- Carries a camera pedestal under a robot's thin front hood and drains the gap to the hatch behind. Datum: ground midway between the wheels; x forward, z up.
- Hood: 2 mm sheet, back edge at x 96; flat underside at z 444; sides slope at 50°, from y ±108.6 there. Tub flanges lie 3 mm under those sides, from z 368.5 up.
- Pedestal: four M6 at x 125 and 212, y ±48; cables in a 30 mm hole at x 152. Allow 20 kg, 250 mm above the deck, braked at 5 m/s².
- Each side, square to the slope, with x and z taken on the hood's outer face: handle screws M6 at x 110 and 210, z 382; hood screws M4 at (120, 432), (158, 432), (222, 409); a lamp nut at (193, 429).
- Circuit board below: four M3 at x 180.5 and 211.5, y ±27.5.
- Hatch: front edge at x 82, underside at z 404; a foam strip seals it.
- Rain; 60 a year.

Braking tips the pedestal by 20 kg × 5 m/s² × 0.25 m = 25 N m, or about 290 N on each pair of screws, 87 mm apart. The hood shouldn't bear that alone, so a bent 5052 saddle lies under it from one tub flange to the other. The 3 mm gap sets its thickness.

The top, 129 mm long, takes the pedestal. Skirts run down both slopes to the flanges, where the handle screws clamp hood, bridge and tub together.

At the back a bulkhead drops to a ledge at z 400.5, 28 mm deep. It reaches 13 mm under the hatch and leaves 3.5 mm for the foam. Rain that enters the gap runs along the ledge and off over the skirts. For that the corner seams are welded shut.

Pedestal, hood and board screws get pressed-in nuts, since nobody can reach behind the sheet later. An 18 mm hole clears each lamp's nut.

CAD program (OpenSCAD, mm):

```openscad
// Front bridge.

$fn = 96;

CLEAR_6 = 6.6;
// self-clinching nuts: shank
CLINCH_3 = 4.2;
CLINCH_4 = 5.4;
CLINCH_6 = 8.7;
TUB_Y = 168;
BOARD_EDGE = 4.5;
JUNCTION_BOARD = [64, 40];
HOOD_JUNCTION_X = 196;
LID_Z = 362;
DECK_Z = 446;
HATCH_Z = 406;
LID_Y = 180;
LID_T = 2;
BRIDGE_T = 3;
SLOPE = 50;
HOOD_X = 96;
GUTTER = 28;
FASTENER_Z = 382;
HANDLE_X = 160;
HANDLE_PITCH = 100;
FRONT_LID_SCREWS = [[120, 432], [158, 432], [222, 409]];
FRONT_PILOT = [193, 429];
LEDGE_DROP = 3.5;
PAN_X = 180;
FOOT_BOLTS = [for (x = [-55, 32], y = [-48, 48]) [x, y]];
PEDESTAL_CABLES = [[-28, 0], 30];
SIDES = [-1, 1];

FLANGE_DEPTH = LID_T + BRIDGE_T;
FLANGE_Z = LID_Z + (LID_Y - TUB_Y - FLANGE_DEPTH / sin(SLOPE)) * tan(SLOPE);
HANDLE_FEET = [for (s = SIDES) [HANDLE_X + s * HANDLE_PITCH / 2, FASTENER_Z]];
LEDGE_Z = HATCH_Z - LID_T - LEDGE_DROP;
GUTTER_X = HOOD_X + 1 - GUTTER;
BRIDGE_FOOT = FLANGE_Z;  // the skirts reach down to where the tub's flanges begin

top = DECK_Z - LID_T;
back = HOOD_X + 1;
top_front = 226;
skirt_front = 234;
skirt_corner_z = 400;

// Sheet bent at a radius of its thickness
bend_in = BRIDGE_T;
bend_out = 2 * BRIDGE_T;
seam = BRIDGE_T + 0.2;
slope_setback = bend_out * tan(SLOPE / 2);
top_y = slope_y(top, LID_T) - slope_setback;  // half width of the flat top
eps = 0.1;

function slope_y(z, depth = 0) = LID_Y - (z - LID_Z) / tan(SLOPE) - depth / sin(SLOPE);

function arc(centre, r, from, to, steps = 24) =
    [for (i = [0:steps]) let (a = from + (to - from) * i / steps) centre + r * [cos(a), sin(a)]];

// A closed outline from its half on +y.
function mirrored(half) =
    concat([for (i = [len(half) - 1:-1:0]) [-half[i].x, half[i].y]], half);

function board_holes(size) =
    [for (x = SIDES, y = SIDES) [x * (size.x / 2 - BOARD_EDGE), y * (size.y / 2 - BOARD_EDGE)]];

// Extrudes a YZ outline from x0 to x1.
module along_x(x0, x1) {
    translate([x0, 0, 0]) rotate([90, 0, 90]) linear_extrude(x1 - x0) children();
}

module both_sides() {
    for (m = [0, 1]) mirror([0, m, 0]) children();
}

// The flat top, bent down into the sloping sides
module arch() {
    centre = [top_y, top - bend_out];
    foot = [slope_y(BRIDGE_FOOT, LID_T), BRIDGE_FOOT];
    along_x(back + bend_out, top_front)
        polygon(mirrored(concat(
            arc(centre, bend_out, 90, 90 - SLOPE),
            [foot, foot - BRIDGE_T * [sin(SLOPE), cos(SLOPE)]],
            arc(centre, bend_in, 90 - SLOPE, 90)
        )));
}

// One sloping side, drawn by its distance down the slope
module skirt() {
    corner = (top - skirt_corner_z) / sin(SLOPE);
    foot = (top - BRIDGE_FOOT) / sin(SLOPE);
    ledge = (top - LEDGE_Z) / sin(SLOPE);
    translate([0, slope_y(top, LID_T), top])
        rotate([-SLOPE, 0, 0])
            translate([0, 0, -BRIDGE_T])
                linear_extrude(BRIDGE_T)
                    polygon([
                        [back + seam, slope_setback],
                        [top_front + (skirt_front - top_front) * slope_setback / corner, slope_setback],
                        [skirt_front, corner],
                        [skirt_front, foot],
                        [GUTTER_X, foot],
                        [GUTTER_X, ledge],
                        [back + seam, ledge]
                    ]);
}

// The bulkhead ends in a ledge under the hatch, which sheds the rain over the skirts.
module bulkhead() {
    lap = 7;
    upper = [back + bend_out, top - bend_out];
    lower = [back - bend_in, LEDGE_Z + bend_in];
    ledge_y = slope_y(LEDGE_Z, LID_T) - BRIDGE_T;
    lower_y = slope_y(lower.y, LID_T + seam);
    intersection() {
        rotate([90, 0, 0])
            linear_extrude(2 * ledge_y, center = true)
                polygon(concat(
                    [[upper.x + lap, top]],
                    arc(upper, bend_out, 90, 180),
                    arc(lower, bend_in, 0, -90),
                    [[GUTTER_X, LEDGE_Z], [GUTTER_X, LEDGE_Z - BRIDGE_T]],
                    arc(lower, bend_out, -90, 0),
                    arc(upper, bend_in, 180, 90),
                    [[upper.x + lap, top - BRIDGE_T]]
                ));
        along_x(GUTTER_X - 1, upper.x + lap + 1)
            polygon(mirrored([
                [top_y, top + 1],
                [top_y, upper.y],
                [slope_y(upper.y, LID_T + seam), upper.y],
                [lower_y, lower.y],
                [lower_y, LEDGE_Z - BRIDGE_T - 1]
            ]));
    }
    translate([GUTTER_X, -ledge_y, LEDGE_Z - BRIDGE_T])
        cube([lower.x - GUTTER_X, 2 * ledge_y, BRIDGE_T]);
}

// Holes at places (x, z) on the lid's sloping sides.
module drill_slope(points, d) {
    both_sides()
        for (p = points)
            translate([p.x, slope_y(p.y), p.y])
                rotate([-SLOPE, 0, 0])
                    translate([0, 0, -FLANGE_DEPTH - eps])
                        cylinder(d = d, h = BRIDGE_T + 2 * eps);
}

module drill_top(points, d) {
    for (p = points)
        translate([p.x, p.y, top - BRIDGE_T - eps])
            cylinder(d = d, h = BRIDGE_T + 2 * eps);
}

module front_bridge() {
    difference() {
        union() {
            arch();
            both_sides() skirt();
            bulkhead();
        }
        drill_slope(HANDLE_FEET, CLEAR_6);
        drill_slope(FRONT_LID_SCREWS, CLINCH_4);
        drill_slope([FRONT_PILOT], 18);
        translate([PAN_X, 0, 0]) {
            drill_top(FOOT_BOLTS, CLINCH_6);
            drill_top([PEDESTAL_CABLES[0]], PEDESTAL_CABLES[1]);
        }
        translate([HOOD_JUNCTION_X, 0, 0])
            rotate([0, 0, 90])
                drill_top(board_holes(JUNCTION_BOARD), CLINCH_3);
    }
}

front_bridge();
```
